A small gripper's piston, 600 a year, runs in a hard-anodised 16 mm bore at up to 8 bar, and sensors outside the aluminium wall read a ring magnet on it, 12 mm outside, 8 mm inside and 3 mm high. Measured up from the shoulder of the rod's hexagon, the rod goes on for 1.8 mm at 4.95 mm diameter and has an M3 thread for an M3x12 cap screw; a closing spring, 12.5 mm inside and 15.3 mm outside, presses up at height 7.6 with 36 to 51 N. The piston travels 8 mm with 0.6 mm spare, the bore keeps its full diameter only to height 19.2 with the piston down, a fixed stop follows at 20.2, and the seal is a 13x1.5 O-ring.

Brass suits three needs: it runs on the anodised bore, lets the magnet's field through and turns quickly. Crown, seal groove and rod seat are cut in one chucking, so they run true to each other.

The crown is 15.9 mm across and 4 mm thick. Its groove of 13.5 mm squeezes the O-ring by 17%. The groove's upper edge is at 10.6 mm, so even after 8.6 mm of travel the seal only reaches the end of the full bore. The whole piston is 11.6 mm high and meets the stop exactly then.

Below the crown a 12.2 mm hub centres the spring, which bears on the crown's underside. A 7.9 mm neck, 3.2 mm long, takes the magnet. A seat 5 mm wide and 2 mm deep centres the rod, and the screw head sinks 3.2 mm, so it stays below the crown.

The model, in CadQuery:

```python
"""Piston."""

import cadquery as cq

BORE = 16
ROD_D = 5
PISTON_PLAY, CROWN_H, HUB_D, HUB_H, NECK_D, NECK_H = 0.1, 4, 12.2, 7.6, 7.9, 3.2  # the neck carries the magnet
PISTON_GROOVE_D, PISTON_GROOVE_W, PISTON_SINK, ROD_SEAT = 13.5, 2, 3.2, 2
CLEAR = {1.6: 1.8, 2.5: 2.9, 3: 3.4, 4: 4.5, 6: 6.6}
SINK = {3: 6, 4: 7.5, 6: 11}
LEAD_IN = 0.3


def turned(*outline):
    """Revolves an outline of (radius, z) about z."""
    return cq.Workplane("XZ").polyline(outline).close().revolve(360, (0, 0), (0, 1))


r, top, land = (BORE - PISTON_PLAY) / 2, HUB_H + CROWN_H, (CROWN_H - PISTON_GROOVE_W) / 2
piston = (
    turned((0, 0), (NECK_D / 2 - LEAD_IN, 0), (NECK_D / 2, LEAD_IN), (NECK_D / 2, NECK_H), (HUB_D / 2 - LEAD_IN, NECK_H), (HUB_D / 2, NECK_H + LEAD_IN), (HUB_D / 2, HUB_H),
           (r - LEAD_IN, HUB_H), (r, HUB_H + LEAD_IN), (r, HUB_H + land),
           (PISTON_GROOVE_D / 2, HUB_H + land), (PISTON_GROOVE_D / 2, top - land), (r, top - land), (r, top - LEAD_IN), (r - LEAD_IN, top), (0, top))
    .faces(">Z").workplane().cboreHole(CLEAR[3], SINK[3], PISTON_SINK)
    .faces("<Z").workplane().hole(ROD_D, ROD_SEAT)
    .faces("<Z").edges(cq.selectors.RadiusNthSelector(0)).chamfer(LEAD_IN)
)

result = piston
```
